- Closes an open tube end on the welded base frame of a floor-standing machine, so that dirt stays out and nobody meets a sawn edge.
- Mates with a square structural steel tube: 140 mm outside, 8 mm wall, 18 mm outside corner radius, cut square.
- Nothing may stand out beyond the tube's four sides, because floor guides and covers run along them.
- Load: only knocks from a trolley and from feet.
- Indoors; the frame is coated as a whole after this part is on.
- 60 a year.

The tube fixes the outline, so the cap is a 140 mm square with 18 mm corners, flush on all sides. What I choose is the thickness and how to make it. A plastic plug would not survive the coating oven, and it can be kicked out. A plate of the frame's own S235 can be welded round its edge and coated with it. The weld bead would stand out beyond the tube's sides, so it must be ground flush on all four before the frame is coated. At 4 mm it is half the tube's wall, stiff enough for a trolley's knock. It is a plain laser-cut blank with no holes and no bends, and both faces are alike, so it can't be fitted the wrong way round.

CAD program (build123d, mm):

```python
"""Base cap."""

from build123d import *

BASE_TUBE = (140, 8, 18)
CAP_T = 4

with BuildPart() as cap:
    with BuildSketch():
        RectangleRounded(BASE_TUBE[0], BASE_TUBE[0], BASE_TUBE[2])
    extrude(amount=CAP_T)

result = cap.part
```
